- What it does: closes the underside of a small drone and guides its cooling air.
- Datum: the frame's flat underside, midway between the rotors; nose −y, mm.
- Ground: 6.8 below the datum.
- Screws: four of 1.6 mm, into the frame at (±7.2, −36) and (±7.2, 46.5).
- Front feet: 25.1 apart. A range sensor looks down from y 56 rearward and must stay clear.
- Cool air enters the frame through a hatch 22 wide, y −57 to −39.
- Blower: 20 square, centred at y −22.2, hangs 3.3 below the datum and blows rearward.
- Heat sink fins: y −10 to 39.5, 3.1 pitch with one on the centre line, 3.0 below the datum. Air leaves at their rear end, up to 75 °C.
- Load: grass and stones on landing.
- Quantity: 200,000 a year.

Air has to come in at the front, pass through the hatch to the blower and leave at the end of the fins, all within 6.8 mm of the ground. The cover is a shallow tray 4.6 mm deep with a 1 mm floor. That leaves 0.3 mm under the blower and 2.2 mm to the ground. Its front ramps up, so it slides over grass.

Seven slots, about 1.6 mm wide, open the ramp below the hatch. Six more at y 32 to 43 lie between the fins, where the air comes out. A small wall on each side of the blower stops warm air from running back round it.

The front slots start at y −57, where the hatch begins, so that a bar 3.6 mm wide joins the six teeth between them. Slots that ran out through the cover's front edge would leave teeth 1.5 mm wide, 1 mm thick and 17 mm long with free tips, which grass can catch: 1 N pulling a tip down would put 17 N·mm / 0.25 mm³ = 68 MPa on its root, and PC-ABS yields at about 55. Joined, the teeth are 13.4 mm long and held at both ends, and 1 N at the middle of one puts at most 3.35 N·mm / 0.25 mm³ = 13 MPa on it. The inlet, about 140 mm², is still larger than the outlet's 100.

It is 24.8 mm wide to pass between the feet. The screw heads are sunk in 5.6 mm bosses with 1.2 mm of plastic under each.

PC-ABS, injection moulded, stands 75 °C air and takes knocks. All slots lie along the mould's opening, so no slide is needed.

CAD program (CadQuery, mm):

```python
"""Belly cover. Here z is the height above the ground; the frame's underside, the datum of the brief, lies at z 6.8."""

import math
import cadquery as cq

SIDES = (1, -1)
DRAFT = 1.0
INSIDE_R = 0.5
CLEAR_16 = 1.8
TUB_Z = 6.8
BELLY_X, BELLY_Y, BELLY_Z, BELLY_WALL = 12.4, (-60.6, 51), 2.2, 1.0
RIB_PITCH, SLOT_W = 3.1, 1.5
BELLY_SCREW_X, BELLY_SCREWS_Y = 7.2, (-36, 46.5)
INLETS_Y, OUTLETS_Y = (-57, -43.6), (32, 43)  # the inlets start behind the front edge, so that a bar joins the teeth between them
BLOWER_Y = -22.2
BLOWER_W = 20


def slope(degrees):
    return math.tan(math.radians(degrees))


def block(u, v, w, r=0, draft=0):
    """A block with corner radius r. It has the sizes u and v at w[0], and narrows by its draft toward w[1]."""
    sections = []
    for z in w:
        less = abs(z - w[0]) * slope(draft)
        section = cq.Sketch().rect(u[1] - u[0] - 2 * less, v[1] - v[0] - 2 * less)
        if r:
            section = section.vertices().fillet(r - less).reset()
        sections.append(section.moved(cq.Location(cq.Vector(sum(u) / 2, sum(v) / 2, z))))
    return cq.Workplane("XY").placeSketch(*sections).loft(ruled=True)


def posts(points, w, d, draft):
    """Round bosses or holes of diameter d at w[0], which narrow by their draft toward w[1]."""
    length = w[1] - w[0]
    cone = cq.Solid.makeCone(d / 2, d / 2 - length * slope(draft), length, cq.Vector(0, 0, w[0]))
    return cq.Workplane("XY").pushPoints(points).eachpoint(cone)


def about(centre, half):
    return centre - half, centre + half


BELLY_SCREWS = [(side * BELLY_SCREW_X, y) for y in BELLY_SCREWS_Y for side in SIDES]


def belly_shape(inset=0.0):
    """The belly cover, which ramps up to the front; with an inset, the room in it."""
    bend_y = BELLY_Y[0] + 11
    side = ((BELLY_Y[0] - 1, 6 + inset), (bend_y, BELLY_Z + inset), (BELLY_Y[1] + 1, BELLY_Z + inset), (BELLY_Y[1] + 1, 10), (BELLY_Y[0] - 1, 10))
    profile = (
        cq.Workplane("YZ")
        .polyline(side)
        .close()
        .extrude(20, both=True)
        .edges("|X")
        .edges("<Z")
        .edges("<Y")
        .fillet(8 - inset)
    )
    shape = block(
        about(0, BELLY_X - inset),
        (BELLY_Y[0] + inset, BELLY_Y[1] - inset),
        (TUB_Z + bool(inset) / 2, 1),
        2 - inset,
        3,
    ).intersect(profile)
    if inset:
        # the edges in which the floor meets the walls, without the two lines across the floor at its bend
        shape = (
            shape.faces()
            .filter(lambda f: f.normalAt().z < -0.9)
            .edges()
            .filter(lambda e: abs(e.Center().x) > 1 or abs(e.Center().y - bend_y) > 2)
            .fillet(INSIDE_R)
        )
    return shape


cover = belly_shape().cut(belly_shape(BELLY_WALL))

cover = (
    cover.union(posts(BELLY_SCREWS, (BELLY_Z + 0.5, TUB_Z), 5.6, 2))
    .cut(posts(BELLY_SCREWS, (BELLY_Z, TUB_Z - 1.2), 3.5, DRAFT))
    .cut(
        cq.Workplane("XY", origin=(0, 0, BELLY_Z))
        .pushPoints(BELLY_SCREWS)
        .circle(CLEAR_16 / 2)
        .extrude(TUB_Z - BELLY_Z)
    )
)

# these keep warm air from going back round the blower
baffle = block((BLOWER_W / 2 + 0.15, BELLY_X - 0.7), about(BLOWER_Y + 6, 0.5), (BELLY_Z + 0.5, TUB_Z), draft=0.55)
cover = cover.union(baffle).union(baffle.mirror("YZ"))

for span, count in ((INLETS_Y, 7), (OUTLETS_Y, 6)):
    slot = block(about(0, SLOT_W / 2 + 0.05), span, (BELLY_Z - 0.5, TUB_Z + 0.5), 0.6, DRAFT)
    cover = cover.cut(cq.Workplane("XY").rarray(RIB_PITCH, 1, count, 1).eachpoint(slot.val()))

result = cover
```
